Around the outside of a vibrating feeder bowl, washers and nuts in single file must travel from a gate in the bowl's wall to the outlet. Angles are about the bowl's axis, and heights are from the top of the outlet's floor. The parts leave a lip that ends at 258 mm radius near 140 degrees, 41 mm up; the outlet begins at 270 degrees. An inner wall with 252 mm outside radius and an outer wall with 298 mm inside radius, which starts at 105 degrees, stand on either side and are welded to this part. It shakes at 50 Hz, and the row must never have to climb. One per bowl, 40 a year.

Parts that climb slow down and bunch up, so the track should fall all the way from the gate. A flat ring section in one leaning plane does this without any forming: its highest point is put at 145 degrees, right beside the gate, and from there it only descends. The 5 degrees before it rise by less than 0.1 mm.

The plane leans 21 mm over a radius of 275 mm, or 4.4 degrees. The top surface is 37 mm up at the crest and 4 mm at the outlet, a fall of 33 mm over about 600 mm of path. The parts drop roughly 5 mm from the lip and 4 mm into the outlet, so they meet no upward step.

It is laser-cut from 2 mm stainless 304, to suit the welded bowl. Its edges are drawn for the leaning plane, so that they fit the upright round walls with 0.1 to 0.4 mm to spare for welding. It starts with the outer wall at 105 degrees.

CAD program (FreeCAD, mm):

```python
"""Outer track. Lies in one leaning plane: the parts come on to it at its crest, and it runs down from there to the outlet.
Drawn flat, before it is leaned: the origin is on the bowl's axis, 14 above the outlet's floor; z = 0 is the underside, and +Y points to the crest at 145 degrees."""

import math
import FreeCAD as App
import Part
from FreeCAD import Vector

SHEET = 2
OUTER_START = 105
INNER_R = 250
OUTER_R = 300
OUTER_SWING = 21
OUTER_LOW = 325


def sin(angle):
    return math.sin(math.radians(angle))


def cos(angle):
    return math.cos(math.radians(angle))


def flat_track(outer, inner):
    """A flat track between two edges, each drawn as arcs through its points."""
    inner = inner[::-1]
    plan = []
    for edge, following in ((outer, inner), (inner, outer)):
        for k in range(0, len(edge) - 2, 2):
            plan.append(Part.Arc(*edge[k:k + 3]).toShape())
        plan.append(Part.makeLine(edge[-1], following[0]))
    return Part.Face(Part.Wire(plan)).extrude(Vector(0, 0, SHEET))


def in_slope(radius, angle, slope):
    return Vector(radius * cos(angle), radius * sin(angle) * math.hypot(1, slope), 0)


OUTER_SLOPE = OUTER_SWING / ((INNER_R + OUTER_R) / 2)

angles = [OUTER_START + a * (269.8 - OUTER_START) / 6 - OUTER_LOW - 90 for a in range(7)]
track = flat_track(*([in_slope(r, a, OUTER_SLOPE) for a in angles] for r in (OUTER_R - SHEET - 0.2, INNER_R + SHEET + 0.3)))

result = track
Part.show(result)
```
